We need 2,000 bumpers a year for the ends of an air piston's stroke. Each sits on a 12.68 mm shaft against the piston's end face, which is flat from 15.5 to 22.8 mm diameter, and strikes a fixed brass face that is flat from 13.6 to 20.4 mm. The bore around it is 23.8 mm, and air must still get past. Each stops 3.1 kg at 200 mm/s while the piston pushes with up to 328 N, in grease and oil mist. It must stay in place on the shaft without help, and may take up no more than 4 mm of the length.

The blow is small, 3.1 × 0.2² / 2 = 0.06 J, but the thrust stays on afterwards. That calls for a firm, oil-proof rubber: polyurethane of 95 Shore A. Held thrust presses hardest on the piston's side, with 328 N / 141 mm² = 2.3 MPa once the pad is stretched onto the shaft.

A plain flat ring is enough, so it is cut from 3.175 mm sheet on a steel-rule die, hole and rim in one stroke.

The outside is 20 mm. Stretched to about 20.5 mm on the shaft, it still stays inside the brass neck's 21 mm rim, so that the rim does not cut into it, and leaves about 1.7 mm all round for air and for the rubber to bulge. The hole is 12.0 mm, so the pad stretches by about 6% on the shaft and grips it. How far it squeezes at full speed is still to be tested.

The model, in OpenSCAD:

```openscad
// End pad.

$fn = 96;

IN = 25.4;
PAD_D = 20;
PAD_T = 1 / 8 * IN;
PAD_HOLE = 12;  // stretched onto the shaft

linear_extrude(PAD_T)
    difference() {
        circle(d = PAD_D);
        circle(d = PAD_HOLE);
    }
```
